A hinged tail surface, 566 mm long, swings on four bought hinges, and this strip anchors their fixed leaves inside the fin. All sizes are from the hinge axis. The leaves are 15 mm wide and 1 mm thick, reach 13 mm forward and lie in the axis's plane. They stand 78 and 234 mm to each side of the strip's middle. The fin's rear web has its aft face 14 mm ahead of the axis, and the skin's inner face lies 0.9 mm above it, of which 0.12 mm is for glue. The surface turns 28° up and 20° down, and the hinge eyes have a 1.5 mm radius. A stalled servo pushes with up to 300 N, nearly all on one hinge. Every drone has two such fins, so 240 strips a year are needed.

The strip has to fill the corner between web and skin and give each leaf a broad glue face. Birch plywood, 3 mm thick, bonds to both and costs little. The blank is laser cut, 562 x 11 mm, which leaves 2 mm free at each end of the surface. Its rear edge stops 3 mm ahead of the axis, clear of the turning eyes.

Four recesses, 15.4 mm wide and 1.4 mm deep, are then routed across the top. They put the leaf in the axis's plane with 0.1 mm of glue under it, and leave 1.6 mm of wood. The skin goes on afterwards and shuts the leaves in.

About 10 mm of each leaf lies on the wood. If one hinge takes the servo's whole 300 N, the glue sees 300 / (10 x 15) = 2 MPa in shear. The strip is symmetrical, so the same piece fits either fin.

The model, in CadQuery:

```python
"""Ruddervator rail, drawn about its own middle: x along the hinge, y aft, z toward the skin. The hinge axis lies at y = 8.5, z = 0.7."""

import math
import cadquery as cq

BOND = 0.12  # glue gap between a shell and its ribs or frames
SLIP = 0.1  # glue gap at tabs, slots and tubes
BOOM_Z = 408
TAIL_Z, TAIL_SLOPE = 860, 44
TAIL_RAKE, TAIL_SKIN = 0.1, 0.7
KNUCKLE_R, KNUCKLE_LEG = 60, 14
FIN_FOOT = 42  # from the tail tube's axis to the fin's lower end
SURFACE = 64
SURFACE_GAP = 2
HINGE = (15, 13, 1)
HINGES = (4, 156)
HINGE_DEPTH = 1.6
RAIL, RAIL_END = 3, 3  # the hinge rail's thickness, and its edge ahead of the hinge
WEB_AHEAD = 14  # the rear web, from the hinge


def sin(degrees):
    return math.sin(math.radians(degrees))


def tan(degrees):
    return math.tan(math.radians(degrees))


TAIL_RISE = (TAIL_Z - BOOM_Z) / sin(TAIL_SLOPE)
KNUCKLE_REACH = KNUCKLE_R * tan(TAIL_SLOPE / 2) + KNUCKLE_LEG
FIN_LENGTH = TAIL_RISE - FIN_FOOT - KNUCKLE_REACH - 2 * BOND
WEB = SURFACE + WEB_AHEAD  # from the trailing edge to the rear web's aft face

rail_top = HINGE_DEPTH - TAIL_SKIN - BOND

# From the rear web to near the hinge.
front = SURFACE - (WEB - SLIP / 2) * math.hypot(1, TAIL_RAKE) + (HINGE_DEPTH - rail_top + RAIL) * TAIL_RAKE
back = -RAIL_END
length = FIN_LENGTH - 2 * SURFACE_GAP - 4

count, pitch = HINGES
width, depth = HINGE[0] + 0.4, rail_top + HINGE[2] / 2 + SLIP

result = (
    cq.Workplane("XY")
    .box(length, back - front, RAIL)
    .faces(">Z")
    .workplane()
    .rarray(pitch, 1, count, 1)
    .rect(width, 40)
    .cutBlind(-depth)
)
```
